Field crews fill a spraying drone's tank from heavy cans, so its neck needs a wide mouth that catches the splash. The neck is 100 mm outside and has a bead, 101.6 mm across and tapered at the top, whose sharp lower edge lies 16 mm below the top. Between neck and part goes a foam ring, 100 mm outside, 92 mm inside and 4 mm thick, to be squeezed by about a third. A strainer with a 100 mm flange and a 92 mm basket must hang inside, and a snap-on lid is made to suit the top edge. The part should push on without tools and stay put in flight. It meets farm chemicals and sun. 20,000 a year.

Polypropylene stands up to the chemicals and bends enough to snap on, and injection moulding gives the thin, open shape in one shot. Plain polypropylene turns brittle in the sun within months, and the barbs and rim would crack, so the part is moulded in a UV-stabilised grade, which bends just as well. Walls are 2 mm.

The mouth is square, 246 mm over its rim, and 150 mm above the neck. A square catches more than a circle of the same width. It tapers to the round neck and holds nearly 6 L, so a can may be tipped faster than the strainer drains.

A skirt reaches 22 mm down the neck. Inside it, four straight barbs snap under the bead's sharp edge. As the bead is round, each bites 0.7 mm in its middle and nothing from 8.4 mm to either side, so it holds over about 17 mm. Their sloped lower faces let them ride over the bead. The seat above stops 2.7 mm over the neck, which squeezes the 4 mm foam by a third and keeps the barbs tight.

A ledge round the opening carries the strainer's flange. The rim is a 2.5 mm flange, and the lid snaps under it.

The model, in CadQuery:

```python
"""Funnel, moulded in UV-stabilised polypropylene."""

import cadquery as cq

NECK_D = 100
NECK_GRIP = 22
BEAD = 0.8
BEAD_Z = -16
GASKET_GAP = 2.7
FUNNEL_W = 246
FUNNEL_R = 34
FUNNEL_H = 150
FUNNEL_CONE = 52
FUNNEL_WALL = 2


def panel(width, r):
    return cq.Sketch().rect(width, width).vertices().fillet(r)


def turned(profile):
    """Revolves a profile of (radius, height) about the Z axis."""
    return cq.Workplane("XZ").polyline(profile).close().revolve(360, (0, 0, 0), (0, 1, 0))


def body(inset):
    rows = [
        (NECK_D + 8, r + 3, 4 + inset * 0.7),
        (FUNNEL_W - 30, FUNNEL_R, FUNNEL_CONE + inset * 0.5),
        (FUNNEL_W - 8, FUNNEL_R - 4, FUNNEL_H),
    ]
    sections = [panel(a - 2 * inset, b - inset).moved(cq.Location(cq.Vector(0, 0, z))) for a, b, z in rows]
    return cq.Workplane("XY").placeSketch(*sections).loft(ruled=True)


r, w = NECK_D / 2, FUNNEL_WALL

rim = (
    cq.Workplane("XY", origin=(0, 0, FUNNEL_H))
    .placeSketch(panel(FUNNEL_W, FUNNEL_R))
    .extrude(-2.5, taper=1)
)
neck = turned([(0, 4), (r + 3.4, 4), (r + 3, -NECK_GRIP), (0, -NECK_GRIP)])
bore = turned([
    (0, 8),
    (r - 3, 8),
    (r - 4, GASKET_GAP),
    (r + 0.1, GASKET_GAP),
    (r + 0.2, -1),
    (r + BEAD - 0.08, -2),
    (r + BEAD + 0.12, -NECK_GRIP),
    (0, -NECK_GRIP),
])
part = body(0).union(rim).union(neck).cut(body(w)).cut(bore)

barb = (
    cq.Workplane("XZ")
    .polyline([
        (r + 1.2, BEAD_Z + 0.3),
        (r + 0.1, BEAD_Z - 0.8),
        (r + 0.1, BEAD_Z - 1.4),
        (r + 1.2, BEAD_Z - 4.4),
    ])
    .close()
    .extrude(10, both=True)
)
for i in range(4):
    part = part.union(barb.rotate((0, 0, 0), (0, 0, 1), 90 * i))

result = part
```
